This part hangs a pump motor, shaft up, under the cover of a sealed box. The motor is 50 mm across, weighs 0.57 kg, and has a 20 mm boss, 6 mm high, in the middle of its face and four M4 threads on a 38 mm circle, at 45° to the axes; the cover offers four bosses for 3.5 mm thread-forming screws at ±34 and ±13 mm from the shaft, and between them a 20.1 mm socket for the motor's boss. Expect about 10 N of thrust down the shaft and up to 0.24 N m of torque, with the shaft running through lip seals that want it centred and square. Yearly need: 20,000.

The motor's threads and the cover's bosses do not line up, so something flat has to join the two patterns. A plate does it, and steel keeps the shaft square to its seals better than plastic of the same thickness.

It is 82 x 46 mm, 1.9 mm thick, in stainless 304. Motor weight and thrust make 15.6 N. Half of it acts 21 mm from each pair of cover screws, and across the motor's screw holes that bends the plate with 7.8 x 21 / 22 = 7 MPa, so stiffness and not strength sets the thickness.

The motor's boss passes through a 20.3 mm hole, so the cover itself can centre it. The screw holes are 4.5 mm for M4 and 4 mm for the cover's screws. A compound die cuts all holes and the outline in one stroke, so the two patterns cannot shift against each other.

The model, in FreeCAD:

```python
"""Pump plate."""

import math
import FreeCAD as App
import Part
from FreeCAD import Vector

SIDES = (-1, 1)  # the signs of mirrored places, along x and along y
CLEAR = {2.9: 3.3, 3: 3.4, 3.5: 4, 4: 4.5, 4.2: 4.7}
PLATE_T = 1.9
PUMP_PCD = 38
PUMP_BOSS_D = 20
PUMP_PLATE = (82, 46)
PUMP_PLATE_SCREWS = (34, 13)


def polar(r, degrees):
    return r * math.cos(math.radians(degrees)), r * math.sin(math.radians(degrees))


PUMP_SCREWS = [(a * PUMP_PLATE_SCREWS[0], b * PUMP_PLATE_SCREWS[1]) for a in SIDES for b in SIDES]
PUMP_HOLES = [polar(PUMP_PCD / 2, 45 + 90 * k) for k in range(4)]


def make_pump_plate():
    length, width = PUMP_PLATE
    plate = Part.makeBox(length, width, PLATE_T, Vector(-length / 2, -width / 2, 0))
    corners = [e for e in plate.Edges if abs(e.CenterOfMass.z - PLATE_T / 2) < 1e-6]
    plate = plate.makeFillet(6, corners)
    holes = [Part.makeCylinder(PUMP_BOSS_D / 2 + 0.15, PLATE_T + 2, Vector(0, 0, -1))]
    holes += [Part.makeCylinder(CLEAR[4] / 2, PLATE_T + 2, Vector(x, y, -1)) for x, y in PUMP_HOLES]
    holes += [Part.makeCylinder(CLEAR[3.5] / 2, PLATE_T + 2, Vector(x, y, -1)) for x, y in PUMP_SCREWS]
    return plate.cut(holes)


result = make_pump_plate()
Part.show(result)
```
